A rubber seal in the back of a sliding bearing block holds 250 bar. Behind the block is a gap of 0.07 mm, up to 0.2 mm when the block moves, and the rubber must not be squeezed into it. Design the piece that closes this gap on the seal's low-pressure side.

The groove is 3.6 mm wide and 2.4 deep. A rubber rib 1.2 mm wide stands in its middle; beside it, on the low-pressure side, lies a rubber step 1.6 mm high that should be squeezed by about 0.3 mm. The groove's centre line follows a 13.1 mm radius round (0, 0) from 0° to 246.4°, then turns outward on a 2.3 mm radius and runs straight along 255° to the wall of a 38 mm bore with an R0.5 floor corner. It is mirrored about x = 16, with a 2.9 mm arc between the halves. The block is 37.94 mm across its rounds. In each motor one block backs onto the bore's floor, the other onto a flat flange across its mouth, where the bore has a lead-in 0.25 mm wide and 0.43 mm deep. Hot mineral oil, up to 90 °C. Yearly need: 8,000, two per motor.

The piece must be much stiffer than rubber, yet follow a long curved groove, so I mould it in glass-filled nylon, PA6-GF30. A flat strip of constant thickness fills evenly and parts at its foot.

Between the rib and the groove's wall there is 1.2 mm. The strip is 1.15 mm wide: it lies against the rib and leaves 0.05 mm at the wall, so it drops in.

It is 1.2 mm thick. On the 1.6 mm rubber step that makes 2.8 mm in a space of 2.47, so the rubber is squeezed by 0.33 mm and keeps the strip on the pocket's floor, or on the flange. About 1.1 mm of its thickness stays below the block's back, where the groove's wall supports it against the seal's push.

On the strip for the pocket's floor, both ends stop at the block's outline, and their upper edges are rounded to 0.5 mm to follow the pocket's corner.

That suits only the block at the pocket's floor. At the flange there is no such corner, and rounded ends and the bore's lead-in would leave an opening up to 0.78 mm wide and 0.5 mm deep, into which the rubber can be squeezed. So the flange side has a strip of its own, its ends not rounded but flared outward by 0.25 mm over their top 0.43 mm. They fill the lead-in to within 0.03 mm. This strip is widest at its top, so it parts there and not at its foot.

Each motor takes one of each, which makes 4,000 of each a year. The rounded strip would also drop in at the flange and leave the opening, so I mould the flared one in black and leave the other its natural colour. The program builds the flared strip, and with AT_FLANGE = False the rounded one.

CAD program (FreeCAD, mm):

```python
"""Back-up strips. They close the gap behind the blocks, into which the rubber would be squeezed.

The ends of the floor's strip follow the pocket's corner; those of the flange's strip fill the bore's lead-in.
"""

from math import asin, cos, degrees, radians, sin

import FreeCAD as App
import Part
from FreeCAD import Vector

CENTRES = 32
BORE_D = 38
MESH_X = CENTRES / 2
POCKET_ROOT_R = 0.5
BLOCK_D = BORE_D - 0.06
GROOVE_R = 13.1
GROOVE_W = 3.6
GROOVE_END = 255
GROOVE_BEND = 2.3
SEAL_W = 1.2
BACK_UP_H = 1.2
BACK_UP_PLAY = 0.05
LEAD_IN_W = 0.25
LEAD_IN_H = 0.43
AT_FLANGE = True  # False gives the strip for the pocket's floor


def polar(r, angle, x=0, y=0):
    return Vector(x + r * cos(radians(angle)), y + r * sin(radians(angle)), 0)


def mirrored(shape):
    return shape.mirror(Vector(MESH_X, 0, 0), Vector(1, 0, 0))


def end_angle(inset):
    """Where the zone's border, moved in by inset, meets the block's edge."""
    return GROOVE_END + degrees(asin(inset / (BLOCK_D / 2)))


def drained_zone(inset):
    """The low-pressure part of the block's back, shut off by the seal, which is shaped like a 3.

    Returns the border along the seal, moved in by inset, from one end to the other.
    """
    r = GROOVE_R - inset
    bend_r = GROOVE_BEND + inset
    bend_angle = GROOVE_END - degrees(asin(GROOVE_BEND / (GROOVE_R + GROOVE_BEND)))
    bend = polar(GROOVE_R + GROOVE_BEND, bend_angle)

    end = polar(BLOCK_D / 2, end_angle(inset))
    bend_start = polar(bend_r, GROOVE_END + 90, bend.x, bend.y)
    bend_mid = polar(bend_r, (GROOVE_END + 90 + bend_angle + 180) / 2, bend.x, bend.y)
    bend_end = polar(r, bend_angle)
    side = [
        Part.LineSegment(end, bend_start).toShape(),
        Part.Arc(bend_start, bend_mid, bend_end).toShape(),
        Part.Arc(bend_end, polar(r, bend_angle / 2), polar(r, 0)).toShape(),
    ]
    middle = Part.Arc(
        Vector(r, 0, 0), Vector(MESH_X, r - MESH_X, 0), Vector(CENTRES - r, 0, 0)
    ).toShape()
    return side + [middle] + [mirrored(e) for e in reversed(side)]


def back_up_section():
    """The drained side of the seal's groove."""
    near = SEAL_W / 2
    far = GROOVE_W / 2 - BACK_UP_PLAY
    a, b = end_angle(near), end_angle(far)
    end = Part.Arc(
        polar(BLOCK_D / 2, a), polar(BLOCK_D / 2, (a + b) / 2), polar(BLOCK_D / 2, b)
    ).toShape()
    edges = drained_zone(near) + [mirrored(end)] + drained_zone(far)[::-1] + [end]
    return Part.Face(Part.Wire(edges))


def flare():
    """It fills the bore's lead-in at one end of the flange's strip."""
    a, b = end_angle(SEAL_W / 2), end_angle(GROOVE_W / 2 - BACK_UP_PLAY)
    foot = polar(BLOCK_D / 2, a) + Vector(0, 0, BACK_UP_H - LEAD_IN_H)
    top = polar(BLOCK_D / 2, a) + Vector(0, 0, BACK_UP_H)
    tip = polar(BLOCK_D / 2 + LEAD_IN_W, a) + Vector(0, 0, BACK_UP_H)
    side = Part.Face(Part.makePolygon([foot, tip, top, foot]))
    return side.revolve(Vector(0, 0, 0), Vector(0, 0, 1), b - a)


strip = back_up_section().extrude(Vector(0, 0, BACK_UP_H))
if AT_FLANGE:
    strip = strip.fuse(flare()).fuse(mirrored(flare())).removeSplitter()
else:
    top_edges = [e for e in strip.Edges if abs(e.CenterOfMass.z - BACK_UP_H) < 1e-4]
    end_edges = sorted(top_edges, key=lambda e: e.CenterOfMass.y)[:2]
    strip = strip.makeFillet(POCKET_ROOT_R, end_edges)

result = strip
Part.show(result)
```
